This part closes the end of a vacuum valve, holds its stem's bush and carries the hand knob. Heights count outward from the valve block's end face.

- Block: 18 mm room; round its mouth a recess 21.8 mm across and 1.15 mm deep for an 18 x 1.5 O-ring; four M4 threads on a 22 mm square. Guard posts leave 31 mm across the axis.
- Bellows: 316L foil, 0.08 mm thick, 15 mm outside, welded on at -4 mm.
- Bush: 8 mm, with an 11 mm flange seated at 15.5 mm. On it stands a 9.5 mm spring under a 10 mm washer.
- Knob: M18 x 1.5 inside, from 22 to 34 mm when open. Its 4 mm stop screw ends 7.7 mm from the axis and must be caught with its centre at 19 mm.

Closing pushes the knob outward with 300 N. Metal-organic vapour, 80 °C, 5 mbar. We need 40 a year.

The bonnet seals a vapour room and is welded to a 316L bellows, so it is 316L too. Square bar gives the 30 mm flange, which clears the guard's posts by 0.5 mm a side; both ends are turned.

A 17.9 mm spigot centres the bonnet in the block and backs the O-ring from inside. The flange squeezes the cord from 1.5 to 1.15 mm, or 23%.

The bellows' foil is thin, and a solid edge would draw the weld's heat away from it. The spigot therefore ends in a lip 0.4 mm thick, with a relief behind it.

Outside, the neck is 15 mm thick up to 21 mm, where the M18 thread begins. That step catches the stop screw, whose edge is then at 19 + 2 = 21 mm, so the knob cannot come off. A 12 mm room takes spring and washer. Beside it the neck is thinnest: 300 N on 64 mm² gives 4.7 MPa.

The part in build123d (millimetres):

```python
"""Bonnet. Its spigot centres it and backs the O-ring; the knob's stop screw runs in the neck under the thread."""

from build123d import *

SLIP = 0.1
PIN_PRESS = 0.02
EDGE = 1
VALVE_ROOM = 18
BONNET_W, BONNET_SPIGOT, BONNET_T, BONNET_H = 30, 2.5, 5, 30
BONNET_NECK, BONNET_SHOULDER, BONNET_EDGE = 15, 21, 0.5
BONNET_HOLE = 4.5
BONNET_SQUARE = 22
WELD_LIP, LIP_RELIEF_D, LIP_RELIEF_W = 0.4, 13.4, 1.1  # the bellows is edge-welded to a thin lip at each end
BONNET_LIP = WELD_LIP + LIP_RELIEF_W
SPRING_ROOM, SPRING_FLOOR = 12, 15.5
BUSH_D = 8
BELLOWS_D = 15
KNOB_THREAD = 18
UP = (Align.CENTER, Align.CENTER, Align.MIN)
DOWN = (Align.CENTER, Align.CENTER, Align.MAX)

with BuildPart() as bonnet:
    Box(BONNET_W, BONNET_W, BONNET_T, align=UP)
    with GridLocations(BONNET_SQUARE, BONNET_SQUARE, 2, 2):
        Hole(BONNET_HOLE / 2)
    Cylinder((VALVE_ROOM - SLIP) / 2, BONNET_SPIGOT, align=DOWN)
    chamfer(bonnet.edges().group_by(Axis.Z)[0], BONNET_EDGE)
    with Locations((0, 0, -BONNET_SPIGOT - BONNET_LIP)):
        Cylinder(LIP_RELIEF_D / 2, BONNET_LIP, align=UP)
        Cylinder(BELLOWS_D / 2, WELD_LIP, align=UP)
    Cylinder(BONNET_NECK / 2, BONNET_SHOULDER, align=UP)
    with Locations((0, 0, BONNET_H)):
        Cylinder(KNOB_THREAD / 2, BONNET_H - BONNET_SHOULDER, align=DOWN)
        chamfer(bonnet.edges().group_by(Axis.Z)[-1], EDGE)
        CounterBoreHole((BUSH_D - PIN_PRESS) / 2, SPRING_ROOM / 2, BONNET_H - SPRING_FLOOR)

result = bonnet.part
```
